While a hand holds the rapid lever of a grinder, this part opens an oil way past the table's throttles, and a spring shuts it again; 20 are needed a year. Heights count from the bed's ledge: a valve block's top lies 90 mm below, with a 14 mm bore 41 mm deep, which two opposite 4 mm ways enter 116 mm below the ledge, carrying oil of up to 20 bar; a 20 mm hole passes the ledge, and on it stands a ring 14 mm high with a 14 mm bore. The lever's hub, bored 14 mm up to a height of 34 mm, drives by a 6 mm cross pin at 24 mm, the swing is 45 degrees, and the return spring pulls sideways with 29 to 46 N on an M4 anchor 75 mm below the ledge. Seen from above, and counted anticlockwise from the right-hand way, the cross pin rests at −12 degrees and the anchor at 112.5 degrees; pulling the lever turns both clockwise.

Valve and lever lie 90 mm apart, so I make stem and valve in one piece, 163 mm long, with no coupling to work loose. It is turned from 42CrMo4, nitrided and ground to 13.96 mm, because it rubs in a steel bore and must seal there by its fit.

A 4 mm cross hole meets the two ways when the lever is pulled. At rest it stands 45 degrees away. Each opening covers 16.6 degrees either side of its middle, so 45 − 33 = 12 degrees of closed surface remain, about 1.4 mm. An O-ring groove 6 mm below the block's top stops what leaks upward.

Oil under the foot can lift the stem with 154 mm² × 2.0 MPa = 308 N. A 19 mm collar, which still passes the ledge's hole, meets the ring above and takes that force. The top has a 6.2 mm hole for the cross pin, and an M4 thread takes the spring's anchor.

CAD program (FreeCAD, mm):

```python
"""Lever spool."""

import math
import FreeCAD as App
import Part
from FreeCAD import Vector

RING_GROOVE, RING_GROOVE_W = 6, 2.8  # O-rings of 2 lie so far inside their bores


def both(half, middle=0):
    return (middle - half, middle + half)


def polar(radius, angle):
    return (radius * math.cos(math.radians(angle)), radius * math.sin(math.radians(angle)))


BED_H = 935
BED_WALL = 20
VALVES = Vector(745, BED_WALL, 735)  # middle of the manifold's front face
MANIFOLD = (210, 80, 220)
SPOOL_L = 40
LEVER_STEM = 14
LEVER_SWING = 45
LEVER_ANGLE = -12
LEVER_BASE_H = 14
LEVER_DOWN = BED_H - VALVES.z - MANIFOLD[2] / 2  # to the manifold's top
ANCHOR_THREAD, ANCHOR_NECK = 4, 15


def bore(d, angle, z, reach):
    """A cylinder across the spool's axis, reaching equally far to both sides."""
    return Part.makeCylinder(d / 2, 2 * reach, Vector(*polar(-reach, angle), z), Vector(*polar(1, angle), 0))


def turn(profile):
    """Revolves the corners (place along the axis, radius) about Z."""
    points = [Vector(radius, 0, place) for place, radius in profile]
    face = Part.Face(Part.makePolygon([*points, points[0]]))
    return face.revolve(Vector(0, 0, 0), Vector(0, 0, 1), 360)


def steps(start, *lands, edge):
    """A turned profile from start: each land is (diameter, where it ends); edge chamfers both ends."""
    points, place = [], start
    for d, end in lands:
        points, place = [*points, (place, d / 2), (end, d / 2)], end
    first, last = points[0][1], points[-1][1]
    points = [(start, first - edge), (start + edge, first), *points[1:-1], (place - edge, last), (place, last - edge)]
    return [(start, 0), *points, (place, 0)]


foot, groove = -LEVER_DOWN - SPOOL_L, both(RING_GROOVE_W / 2, -LEVER_DOWN - RING_GROOVE)
spool = turn(steps(foot, (LEVER_STEM - 0.04, groove[0]), (10.6, groove[1]), (LEVER_STEM - 0.04, -5), (LEVER_STEM + 5, -0.1),
                   (LEVER_STEM - 0.04, LEVER_BASE_H + 19), edge=0.5))
spool = spool.cut(bore(4, LEVER_SWING, foot + 14, LEVER_STEM))  # bypasses the throttles
spool = spool.cut(bore(6.2, LEVER_ANGLE, LEVER_BASE_H + 10, LEVER_STEM))
spool = spool.cut(bore(ANCHOR_THREAD, 90 + LEVER_SWING / 2, ANCHOR_NECK - LEVER_DOWN, LEVER_STEM))

result = spool
Part.show(result)
```
